- Ties together the four legs of a robot's stand, at one of four heights.
- The legs are 140 mm square tubes with 12 mm corner radii, centred at (±175, ±175) from the stand's middle.
- Thin panels close the stand in the planes 245 mm from the middle.
- While the stand's top is machined, a fixture post up to 120 mm thick passes up the middle.
- When the arm hits its swivel stop, the stand is twisted, with up to 20 kN on each leg.
- Needed: 1,600 a year.

A flat cross ties all four legs in one piece, where separate bars would need eight fittings and still leave the middle loose. It is laser-cut from 10 mm S235 and welded in.

Each arm is 210 mm wide, exactly the gap between two legs, so its edges lie along their faces. The arms end 233 mm from the middle. That is where the leg's flat face gives way to its corner radius, and it leaves 12 mm to the panels. The inner corners have a radius of 10, which clears the tube's 12 by 0.8 mm.

Even if one stiffener took a leg's whole 20 kN along two edges about 116 mm long, the shear would be 20,000 / (2 × 116 × 10) = 9 MPa. A central hole of Ø130 lets the fixture post through.

The part in FreeCAD (millimetres):

```python
"""Stiffener."""

import FreeCAD as App
import Part
from FreeCAD import Vector

LEG = 140
LEG_R = 12
LEG_AT = 175
STIFFENER_T = 10
STIFFENER_HOLE = 130

half, reach = LEG_AT - LEG / 2, LEG_AT + LEG / 2 - LEG_R
arm_x = Part.makeBox(2 * reach, 2 * half, STIFFENER_T, Vector(-reach, -half, 0))
arm_y = Part.makeBox(2 * half, 2 * reach, STIFFENER_T, Vector(-half, -reach, 0))
cross = arm_x.fuse(arm_y).removeSplitter()

# Inner corners, where the arms meet
corners = [
    e for e in cross.Edges
    if abs(abs(e.CenterOfMass.x) - half) < 0.01 and abs(abs(e.CenterOfMass.y) - half) < 0.01
]
cross = cross.makeFillet(LEG_R - 2, corners)

result = cross.cut(Part.makeCylinder(STIFFENER_HOLE / 2, STIFFENER_T))
Part.show(result)
```
